Where two barrels of a robot joint meet, 24 countersunk screws sit round a seat of Ø198 mm that is 22 mm wide, followed by a 1.5 mm gap to a barrel that turns at up to 20 rpm. Cover screws and gap against dust, splashes and fingertips, without touching the turning barrel; the fixed barrel beside the seat is Ø202 mm, and the cover may stand up to 1.5 mm above it. In the gap, a plastic ring of Ø197.4 mm is pressed on the turning face by foam and seals it. The cover comes off by hand when the joint is serviced. The fixed barrel has no room for it then: at the base a connector stands out 3.5 mm from the seat, and at the shoulder the barrel runs out after 7 mm. The turning barrel is Ø212 mm at the base and Ø208 mm at the shoulder, where the arm's neck begins about 12 mm from the gap. Grease may reach it, and 400 are needed a year.

A plain elastic ring needs no fastener and comes off without tools. It is cut from extruded NBR sleeve, which stands grease; a moulded ring would need a tool and gain nothing on so simple a section.

The bore is 196 mm on a seat of 198, so a stretch of 1% holds it in place. To reach the screws, it is pushed onto the turning barrel, with the joint at rest. That takes 8% at the base and 6% at the shoulder, where it is folded double beside the arm's neck.

The wall is 3 mm when free. Stretched onto its seat, the band measures about Ø204 and stands 1 mm above the Ø202 barrel. Seat and gap together are 23.5 mm wide. The band is 23.2, so it covers the screws and nearly all of the gap, and leaves 0.3 mm to the turning face. The band doesn't seal these 0.3 mm: the fine dust and water that pass them are stopped by the foam-backed ring behind.

The part in CadQuery (millimetres):

```python
"""Seam band 40."""

import cadquery as cq

SEAM = 1.5              # between a housing and the socket that it turns
BAND_WALL = 2
BAND_GAP = 0.3

band_d = 198
socket = 22
band_stretch = 2        # by which the seam band is smaller than its seat
band_w = socket + SEAM - BAND_GAP

band = (
    cq.Workplane("XY")
    .circle(band_d / 2 + BAND_WALL)
    .circle((band_d - band_stretch) / 2)
    .extrude(band_w)
)

result = band
```
